This shell closes the back of a walking toy's body and holds its motor; from the hip axis, which lies in the seam, the matching front shell runs from 6.5 mm below to 73.5 mm above, 71 mm wide, and its side tongues, 67.8 mm over their outer faces, cross the seam by 2 mm. The shell shares with the front a 2.9 mm hip rod (34 N at each end), 8.0 mm shoulder stubs 55 mm up with 14 mm wave washers (1.08 mm high free, 0.6 working) on 15 mm flanges, whose faces stand 33.3 mm off centre, a neck groove 36.2 x 27.2 mm in the top, and two legs 20.6 x 33 mm, 17.6 mm off centre, swinging ±9°. It also meets two motor plates, 24 mm over their outer faces, with rear edges 26 mm behind the seam notched 1.3 x 5 mm at 4.7 and 46 mm up, two 2.2 x 9.5 mm screws at ±24 mm, 44 mm up, and a 6 mm key on the robot's right, 13.5 mm back and 24.5 mm up; 200,000 a year.

A closed, drafted tray with many small interfaces, 200,000 times a year, is an injection moulding. HIPS is stiff enough at 1.5 mm wall. The shell is 28 mm deep, which leaves 0.5 mm behind the motor plates.

Two ribs, 1.1 mm thick at the tip, enter the plates' notches. Cheeks outside the plates stand 0.2 mm clear on each side, so the motor can't shift sideways.

The screw wells are open from outside and stop 2 mm short of the seam. A 9.5 mm screw therefore reaches 7.5 mm into the front shell.

Shoulder, hip rod and neck openings are half holes at the seam, so those parts are laid in and not threaded through. At the shoulders the inside wall is ramped by 0.6 mm over 1.5 mm, and the closing shell squeezes each wave washer to its working height. The leg openings reach 19 mm back, clear of the swinging legs. The 7 mm keyhole is the only feature that needs a slide.

CAD program (CadQuery, mm):

```python
"""Torso back. It lies on its seam (z = 0): y is upward from the hip axis, z toward the robot's back, x toward its right.
HIP_Z and the other heights named Z are measured from the floor."""

from math import acos, cos, degrees, radians, sin, sqrt, tan
import cadquery as cq

WALL = 1.5
DRAFT = 1
RIB_DRAFT = 0.5
RIB_T = 1.1  # at its tip
SEAT_PLAY = 0.1  # a side, where one moulding lies in another
LEAD_IN = 0.3
SOFTEN = 0.6  # radius on the chamfers' edges
HIP_Z = 79
TORSO_Z0, TORSO_Z1 = 72.5, 152.5
SHOULDER_Z = 134
TORSO_W, TORSO_D = 71, 56
TORSO_CORNERS = (2, 2.5)  # chamfers below and above
TORSO_EDGE = 1.8
LEG_WAY_W, LEG_WAY_D = 23.2, 38
KEYHOLE_D = 7
SCREW_X, SCREW_Z = 24, 123
SCREW_D = 2.2
WELL_D = 4.8
WELL_FLOOR = 2
NECK_W, NECK_D = 38, 29
NECK_GROOVE = 0.9
STUB_D = 8
STUB_FLANGE_D = 15
RAMP_L, RAMP_H = 1.5, 0.6  # at the seam, where the wall squeezes the wave washer
LEG_X = 17.6
MAIN_MODULE = 0.6
MAIN_TEETH = 40
CRANK_TEETH = 10
CRANK_RISE = 18
ARBOR_Y = 13.5  # the key passes behind the hanging arm
MAIN_CENTRES = MAIN_MODULE * (MAIN_TEETH + CRANK_TEETH) / 2
FRAME_W = 24
FRAME_PLAY = 0.2
FRAME_REAR = 26
FRAME_SILL = 0.7
HORN_W = 8
REAR_RIBS = (FRAME_SILL + HORN_W / 2, 46)
NOTCH_DEPTH = 5
ROD_D = 2.9


def slope(depth, draft=DRAFT):
    """What a drafted face moves in over that depth."""
    return depth * tan(radians(draft))


def polar(radius, angle, centre=(0, 0)):
    return centre[0] + radius * cos(radians(angle)), centre[1] + radius * sin(radians(angle))


def post(d, z0, z1, draft=RIB_DRAFT):
    """A round post or core pin: d across at z0, widening toward z1."""
    cone = cq.Solid.makeCone(d / 2, d / 2 + slope(z1 - z0, draft), z1 - z0, cq.Vector(0, 0, z0))
    return cq.Workplane(obj=cone)


def blade(w, h, z0, z1, draft=RIB_DRAFT):
    """A rib or core blade: w x h at z0, widening toward z1."""
    grow = 2 * slope(abs(z1 - z0), draft)
    return (
        cq.Workplane("XY")
        .workplane(offset=z0)
        .rect(w, h)
        .workplane(offset=z1 - z0)
        .rect(w + grow, h + grow)
        .loft(ruled=True)
    )


def chamfered_tray(width, y0, y1, depth, corners, edge, inset=0):
    """A drafted block with chamfered corners and rim; inset by a wall, it is the room inside."""
    less = inset * (2 - sqrt(2))
    x, bottom, top = width / 2 - inset, y0 + inset, y1 - inset
    low, high = corners[0] - less, corners[1] - less
    outline = [
        (-x + low, bottom),
        (x - low, bottom),
        (x, bottom + low),
        (x, top - high),
        (x - high, top),
        (-x + high, top),
        (-x, top - high),
        (-x, bottom + low),
    ]
    return (
        cq.Workplane("XY")
        .polyline(outline)
        .close()
        .extrude(depth - inset, taper=DRAFT)
        .faces(">Z")
        .chamfer(edge - less)
        .edges("not <Z")
        .fillet(SOFTEN)
    )


def torso_body(inset=0):
    return chamfered_tray(TORSO_W, TORSO_Z0 - HIP_Z, TORSO_Z1 - HIP_Z, TORSO_D / 2, TORSO_CORNERS, TORSO_EDGE, inset)


def neck_block(y0, y1, grow=0):
    return (
        cq.Workplane("XY")
        .center(0, (y0 + y1) / 2)
        .rect(NECK_W + 2 * grow, y1 - y0)
        .extrude(NECK_D / 2 + grow, taper=DRAFT)
    )


def motor_rib(reach):
    """A rib that enters a notch in both motor plates, braced by a cheek outside each."""
    floor, span = TORSO_D / 2 - WALL / 2, FRAME_W + 2 * FRAME_PLAY + RIB_T
    cheek = (
        blade(RIB_T, HORN_W, reach, floor)
        .translate((span / 2, 0, 0))
        .faces("<Z")
        .edges("<X")
        .chamfer(LEAD_IN)
    )
    return blade(span, RIB_T, reach, floor).union(cheek).union(cheek.mirror("YZ"))


def torso_half():
    """What front and back have in common: the shell, and half of each opening."""
    top, bottom = TORSO_Z1 - HIP_Z, TORSO_Z0 - HIP_Z
    shoulder = SHOULDER_Z - HIP_Z
    half = torso_body().cut(torso_body(WALL))
    half = half.cut(neck_block(top - 2 * WALL, top + WALL, SEAT_PLAY - NECK_GROOVE))
    leg_way = blade(LEG_WAY_W, 3 * WALL, LEG_WAY_D / 2, 0, DRAFT)
    for x in (LEG_X, -LEG_X):
        half = half.cut(leg_way.translate((x, bottom + WALL / 2, 0)))
    half = half.cut(
        cq.Workplane("YZ").center(shoulder, 0).circle(STUB_D / 2 + SEAT_PLAY).extrude(TORSO_W, both=True)
    )
    # the side walls carry the hip rod's ends
    half = half.cut(cq.Workplane("YZ").circle(ROD_D / 2 + SEAT_PLAY).extrude(TORSO_W, both=True))
    wall = TORSO_W / 2 - WALL
    ramps = (
        cq.Workplane("XZ", origin=(0, shoulder, 0))
        .polyline(
            [
                (-wall - RAMP_H, 0),
                (wall + RAMP_H, 0),
                (wall - RAMP_H, 2 * RAMP_L),
                (-wall + RAMP_H, 2 * RAMP_L),
            ]
        )
        .close()
        .extrude(STUB_FLANGE_D / 2 + 0.5, both=True)
    )
    return half.cut(ramps)


def screw_places():
    return [(s * SCREW_X, SCREW_Z - HIP_Z) for s in (1, -1)]


def screw_well():
    return post(WELL_D, WELL_FLOOR, TORSO_D / 2)


def keyhole(length=3 * WALL):
    """In the back half's own axes, through the robot's right side."""
    return (
        cq.Workplane("YZ", origin=(TORSO_W / 2 - 2 * WALL, ARBOR[1], ARBOR[0]))
        .circle(KEYHOLE_D / 2)
        .extrude(length)
    )


ARBOR_WAY = degrees(acos(ARBOR_Y / MAIN_CENTRES))
CRANK = (0, CRANK_RISE)
ARBOR = polar(MAIN_CENTRES, ARBOR_WAY, CRANK)

part = torso_half()
for y in REAR_RIBS:
    part = part.union(motor_rib(FRAME_REAR - NOTCH_DEPTH).translate((0, y, 0)))
for x, y in screw_places():
    part = part.union(post(WELL_D + 2.4, 0, TORSO_D / 2 - WALL / 2).translate((x, y, 0)))
    part = part.cut(screw_well().translate((x, y, 0)))
    part = part.cut(cq.Workplane("XY").center(x, y).circle(SCREW_D / 2 + SEAT_PLAY).extrude(WELL_FLOOR))

result = part.cut(keyhole())
```
